Rain must not enter a drone's body where an arm's round neck passes through the wall. From the centre of the arm's 42 mm flange, the neck runs inward, 29 mm in diameter and narrowing to 28.3 mm over 13 mm; the wall stands 4.6 mm behind the flange on the axis, about 7 mm at 14.5 mm below it and 2.3 to 2.6 mm at 14.5 mm above it. The opening in it is about 30 mm wide, with a round bottom and upright sides, and is closed about 15.5 mm above the axis by a lid whose face falls back. The wall leans about 9° to the flange on two arms and 8° on the other two, one part is to serve all four, and 40,000 are needed a year for -20 to 45 °C.

The gap is a wedge, so a flat ring would be crushed at the top or loose at the bottom. I make the ring itself a wedge: 5.5 mm thick on the axis, with one face leaning 10°. That squeezes it by about 16 % level with the axis and by 13 to 22 % toward the top and the bottom, at either arm angle.

Silicone stays soft at -20 °C, and compression moulding forms the sloping face directly. The ring fills the widened flange from 29 to 46 mm, and its bore tapers slightly with the neck.

The weak places are the opening's two upper corners. They lie 21.5 to 21.8 mm from the axis. A ring as wide as the 42 mm flange ends at 21 mm and would leave a hole up to about 1 mm across at each, where rain can enter. So I make the ring 46 mm wide, which laps the corners by 1.2 to 1.5 mm. Its outer 2 mm need the flange behind them, so I ask the hinge's designer to widen the flange from 42 to 46 mm too. Between the corners only a narrow strip bears on the lid. A spray test has to show whether that is enough.

The model, in CadQuery:

```python
"""Arm seal. A wedge ring between the leaning flange and the upright hull; x is up."""

import cadquery as cq

FLANGE_D = 46  # laps the opening's upper corners, which 42 would miss; the hinge's flange has to match
NECK_D = 29
SEAL_T, SEAL_LEAN = 5.5, 10

SEAL_FACE = cq.Plane(origin=(0, 0, -SEAL_T)).rotated((0, -SEAL_LEAN, 0))

seal = (
    cq.Workplane("XZ")
    .polyline([(NECK_D / 2, 0), (FLANGE_D / 2, 0), (FLANGE_D / 2 - 0.2, -10), (NECK_D / 2 - 0.2, -10)])
    .close()
    .revolve(360, (0, 0, 0), (0, 1, 0))
    .cut(cq.Workplane(SEAL_FACE).rect(2 * FLANGE_D, 2 * FLANGE_D).extrude(-20))
)

result = seal
```
